Job: carry two round cable connectors low on the outside of a turntable's column, and close the opening behind them. It must come off for wiring. 24 a year.

All sizes from the panel's middle:

- The column wall has an opening of 130 x 90 and M5 threads on a 152 x 112 rectangle.
- Connectors sit at x ±32, y -12. Each has a flange 39.7 square, a back 31 in diameter that passes through the panel, and four M3 screws on a 31.75 square. The screws are 8 long under a 3 mm flange. Their caps are 42 across. One of the two carries 310 V.
- An earth screw sits 85 above the middle; stay below 75.

Plugs are pushed and pulled by hand, many times a year. Nuts behind the panel are not wanted, since connectors get changed on site. Indoor laboratory.

A flat plate does this job, so I cut it from 5052-H32 aluminium sheet and paint it. There is no bend, which keeps it quick to make in small lots.

Thickness comes from the M3 screws. Without nuts, the sheet itself must hold the thread, and 4.76 mm gives 1.6 diameters. The 8 mm screws then end almost flush at the back. It is also stiff enough for plugs pushed by hand across a 130 mm opening.

The outline is 170 x 130 with 4 mm corners. It overlaps the opening by 20 mm all round, leaves 9 mm from screw centre to edge, and stays 20 mm below the earth screw.

The connector holes are 32.3 across, so the 31 mm backs pass with 0.65 mm all round and the flanges cover the gap. The wall screws have 5.5 mm holes.

Painted all over, the panel would have no sure path to earth, and a fault in the 310 V connector could make it live. So I have the front masked before painting in two kinds of places: a 40 mm square under each flange, and a 10 mm circle round each wall screw, whose head then joins the panel to the column. I ask the column's designer to keep the wall's M5 threads free of paint too. Before power goes on, measure from each connector's shell to the earth screw: 0.1 ohm at most.

CAD program (CadQuery, mm):

```python
"""Connector panel."""

import cadquery as cq

PANEL = (170, 130, 4.76)
PANEL_SCREWS = (152, 112)
RECEPTACLE_X, RECEPTACLE_Y = 32, -12
RECEPTACLE_BACK_D = 31
RECEPTACLE_SCREWS = 31.75
CLEAR = {3: 3.4, 4: 4.5, 5: 5.5, 6: 6.6, 8: 9, 10: 11, 12: 13.5, 16: 17.5}

RECEPTACLE_SPOTS = [(s * RECEPTACLE_X, RECEPTACLE_Y) for s in (-1, 1)]

# The earth path needs bare metal: before painting, mask a 40 mm square round each connector hole and a 10 mm circle round each wall screw, on the front.
panel = (
    cq.Workplane("XY")
    .box(*PANEL, centered=(True, True, False))
    .edges("|Z")
    .fillet(4)
    .faces(">Z")
    .workplane()
    .pushPoints(RECEPTACLE_SPOTS)
    .hole(RECEPTACLE_BACK_D + 2 * 0.65)
)

# Wall screws
panel = (
    panel.faces(">Z")
    .workplane()
    .rect(*PANEL_SCREWS, forConstruction=True)
    .vertices()
    .hole(CLEAR[5])
)

# Receptacle screws, M3. Threads are drawn at the major diameter.
panel = (
    panel.faces(">Z")
    .workplane()
    .pushPoints(RECEPTACLE_SPOTS)
    .rect(RECEPTACLE_SCREWS, RECEPTACLE_SCREWS, forConstruction=True)
    .vertices()
    .hole(3)
)

result = panel
```
